A 17 kg cabinet door turns on two hinges set 703 mm apart, and its weight acts 392 mm from their axis. That presses each hinge sideways with about 93 N. The weight itself rests on a washer between the knuckles, so the pin only has to keep them in line.

At each hinge the two knuckles and their washer form a stack 66 mm high, with an 8.4 mm bore. The pin goes in from above when the door is hung. It mustn't work its way out in years of daily opening, yet a service engineer has to remove it with hand tools. The cabinet's side lies 7.2 mm from the axis, and nothing may rub on it.

The room is a laboratory, and the outside is wiped with ethanol. We hang 2,000 doors a year.

Strength isn't the issue: 93 N on an 8 mm pin is 1.9 MPa in shear. The bore decides the diameter, and 8 mm leaves 0.4 mm of play for a door that is hung by hand.

I turn it from 304 bar, since cleaning would strip a plating in time. An 11 mm head, 2.5 mm thick, keeps it from falling through; its 5.5 mm radius clears the cabinet's side.

Below the stack a standard 6 mm E-clip stops it from climbing. The groove is 6 mm in diameter and 0.8 mm wide, and begins 66.6 mm under the head, so the knuckles keep 0.6 mm of end play and aren't pinched. A clip pushes on sideways and levers off with a screwdriver.

The shank is 69.5 mm long, which leaves 2.1 mm beyond the groove. A 0.5 mm chamfer leads it into the bore.

The model, in build123d:

```python
"""Hinge pin."""

from build123d import *

HINGE_PIN = 8
HINGE_H = 66
HINGE_PIN_L, HINGE_CHAMFER, HEAD_D, HEAD_H = 69.5, 0.5, 11, 2.5
CLIP_AT, CLIP_D, CLIP_W = HINGE_H + 0.6, 6, 0.8  # groove for DIN 6799 6


def turned(*profile, mode=Mode.ADD):
    """Revolves (radius, z) points about z."""
    with BuildPart() as p:
        with BuildSketch(Plane.XZ):
            Polygon(*profile, align=None)
        revolve()
    add(p.part, mode=mode)


with BuildPart() as p:
    r, head, neck, z, c = HINGE_PIN / 2, HEAD_D / 2, CLIP_D / 2, -CLIP_AT, HINGE_CHAMFER
    turned((0, HEAD_H), (head, HEAD_H), (head, 0), (r, 0), (r, z), (neck, z), (neck, z - CLIP_W), (r, z - CLIP_W), (r, c - HINGE_PIN_L), (r - c, -HINGE_PIN_L), (0, -HINGE_PIN_L))

result = p.part
```
